- Surrounds a gauge's hot wire as the wall that it heats, and carries the coil that senses that wall's temperature.
- Datum: the header's inner face and axis; angles start away from the port.
- Header: 22.5 mm round body, free for 4.8 mm behind its face.
- Wire: on the axis, from 12.3 to 58.3 mm, near 120 °C. Its end welds lie just outside that span and are made after the sleeve is on.
- Coil: one layer of 0.15 mm wire, 38.5 mm long, wound round the outside. Its leads go to pins at 120° and 240°, 6 mm from the axis.
- Ceramic disc: 22.5 mm across, from 53.9 to 55.4 mm. Three lugs, 3 mm wide and 0.5 mm high, at 60, 180 and 300°, must hold it without adhesive.
- The surrounding tube's bore is 26.2 mm; its end cap is 66.8 mm away.
- 1e-4 mbar to 1.33 bar, absolute; gas must reach the wire. 3,000 a year.

A thin rolled sheet gives the coil a round former that follows the wall's temperature. I use 0.3 mm 304, laser-cut and rolled to a 22.5 mm bore, which fits header and disc alike. It is clean in vacuum and spot welds well.

The body is 43 mm long, so it faces nearly all of the wire's 46 mm and leaves 39.8 mm beside the disc's windows for the coil.

Three legs, each 40° wide, lap the header by 3 mm. The 14 mm between body and header stays open between them, so gas gets in and the welder reaches the wire's near end. Two gaps face the pins at 120° and 240° and pass the coil's leads.

A 4° slit in line with the third gap lets the sleeve spring over the disc's lugs. Opened evenly, from a mean radius of 11.4 to 11.9 mm, it sees about 193,000 × 0.15 × (1/11.4 − 1/11.9) = 107 MPa, so it should close again. The windows have 0.1 mm of play all round, and the coil then binds the sleeve shut.

The part in FreeCAD (millimetres):

```python
"""Sleeve. The wall that the sensor wire heats and the compensator feels. Gas and the welder reach in between its three legs.
z = 0 is the end by the ceramic disc; z runs toward the header, whose inner face is at z = 57."""

import FreeCAD as App
import Part
from FreeCAD import Vector

HEADER_D = 22.5
SLEEVE_T = 0.3
SLEEVE_L = 43
SLEEVE_SLIT = 4
LEG_L = 17
LEG_ARC = 40
LEG_ANGLES = (60, 180, 300)
SPACER_T = 1.5
SPACER_INSET = 1.6
LUG_W = 3
LUG_H = 0.5
LUG_PLAY = 0.1

O = Vector(0, 0, 0)
Z = Vector(0, 0, 1)

# slit tube over the full length, legs included
sleeve = Part.makeCylinder(HEADER_D / 2 + SLEEVE_T, SLEEVE_L + LEG_L, O, Z, 360 - SLEEVE_SLIT)
sleeve = sleeve.rotated(O, Z, SLEEVE_SLIT / 2)
sleeve = sleeve.cut(Part.makeCylinder(HEADER_D / 2, SLEEVE_L + LEG_L))

# gaps between the legs
gap = Part.makeCylinder(HEADER_D, LEG_L + 1, Vector(0, 0, SLEEVE_L), Z, 360 / len(LEG_ANGLES) - LEG_ARC)
for a in LEG_ANGLES:
    sleeve = sleeve.cut(gap.rotated(O, Z, a + LEG_ARC / 2))

# windows for the spacer's lugs
window = Part.makeBox(
    2 * LUG_H,
    LUG_W + 2 * LUG_PLAY,
    SPACER_T + 2 * LUG_PLAY,
    Vector(HEADER_D / 2 - LUG_H, -LUG_W / 2 - LUG_PLAY, SPACER_INSET - LUG_PLAY),
)
for a in LEG_ANGLES:
    sleeve = sleeve.cut(window.rotated(O, Z, a))

result = sleeve
Part.show(result)
```
